Each drive wheel of our serving robot is pressed down by a coil spring between a swinging arm and a deck. Please design one seat that serves at both ends of the spring.

The two mounting faces are 76 mm apart at rest. The spring is 28 mm outside, of 2.2 mm wire, and 70 mm long as fitted. The lower seat is held by an M6 screw that enters it by 8 mm, the upper one hangs on an M6 stud that enters by 10.5 mm.

The seats must also end the travel. A rubber buffer, 16 mm across and 8 mm high, is stuck to the upper one, and it must meet the lower one after the faces have closed by 12.4 mm. The arm tilts by 4.6° on the way, about a pivot 155 mm in front of the spring's axis and 70 mm below the lower mounting face. The stop takes up to 210 N. Two springs a robot and 200 robots a year make 800 seats.

Spring seat and travel stop share one axis, so one turned piece does both. It is 6061-T6, parted off from bar, then faced and tapped M6 to 12 mm, which suits both the screw and the stud.

The foot is 32 mm across and 3 mm thick: two of them fill the 6 mm between the mounting faces and the spring's length. A 21 mm spigot stands in the spring's 23.6 mm bore with 1.3 mm all round.

The height follows from the stop: (76 − 8 − 12.4) / 2 = 27.8 mm. By the tilt alone, a straight spigot of that height could shift 24.8 × tan 4.6° = 2 mm against the coils and rub. Above 15 mm it therefore tapers to 16 mm, the buffer's own diameter. 
The arm also carries the lower seat's end forward, by (70 + 27.8) × sin 4.6° + 155 × (1 − cos 4.6°) = 8.3 mm. With both seats on one axis at rest, the buffer would meet that end 8.3 mm off centre, on only 74 of its 201 mm², where the stop's 210 N gives 2.8 MPa. I therefore ask the deck's designer to set the upper stud's hole 4 mm nearer the pivot than the lower seat's screw: the buffer then meets the end 4.3 mm off centre, on 133 mm² and at 1.6 MPa. At rest the spring then leans by 4 mm in its 70 mm. Over the spigot's straight 12 mm that is 0.7 mm, within the 1.3 mm all round; the whole 8.3 mm would make it 1.4 mm, and the coils would rub even at rest. As the arm swings, the coils can still touch the taper.

The model, in CadQuery:

```python
"""Spring seat."""

import cadquery as cq

SWING_TOP = 132
PIVOT_Y = -100
TRAVEL = 8
SPRING_Y = 55
SPRING_SET = 7
SEAT_D, SEAT_T, SEAT_SPIGOT, BUFFER = 32, 3, (21, 15), (16, 8)
MID_DECK = 215
SEAT_TOP = MID_DECK - SPRING_SET
PITCH = {3: 0.5, 4: 0.7, 5: 0.8, 6: 1, 8: 1.25}


def turned(*profile):
    """A round piece about z from the corners (radius, z) of its section."""
    return cq.Workplane("XZ").polyline(profile).close().revolve(360, (0, 0, 0), (0, 1, 0))


def tapped(size, depth, end, way):
    """Corners of a blind tapped hole in a turned piece, from the drill's point out to the face at z = end."""
    core = (size - PITCH[size]) / 2
    drilled = depth + 3 * PITCH[size]
    return [(0, end + way * (drilled + 0.6 * core)), (core, end + way * drilled), (core, end + way * depth), (size / 2, end + way * depth), (size / 2, end)]


def seat_height():
    """The two seats of a spring and the buffer between them end the wheel's way up."""
    return round((SEAT_TOP - SWING_TOP - BUFFER[1] - TRAVEL * (SPRING_Y - PIVOT_Y) / -PIVOT_Y) / 2, 1)


result = turned(
    *tapped(6, 12, 0, 1),
    (SEAT_D / 2, 0),
    (SEAT_D / 2, SEAT_T),
    (SEAT_SPIGOT[0] / 2, SEAT_T),
    (SEAT_SPIGOT[0] / 2, SEAT_SPIGOT[1]),
    (BUFFER[0] / 2, seat_height()),
    (0, seat_height()),
)
```
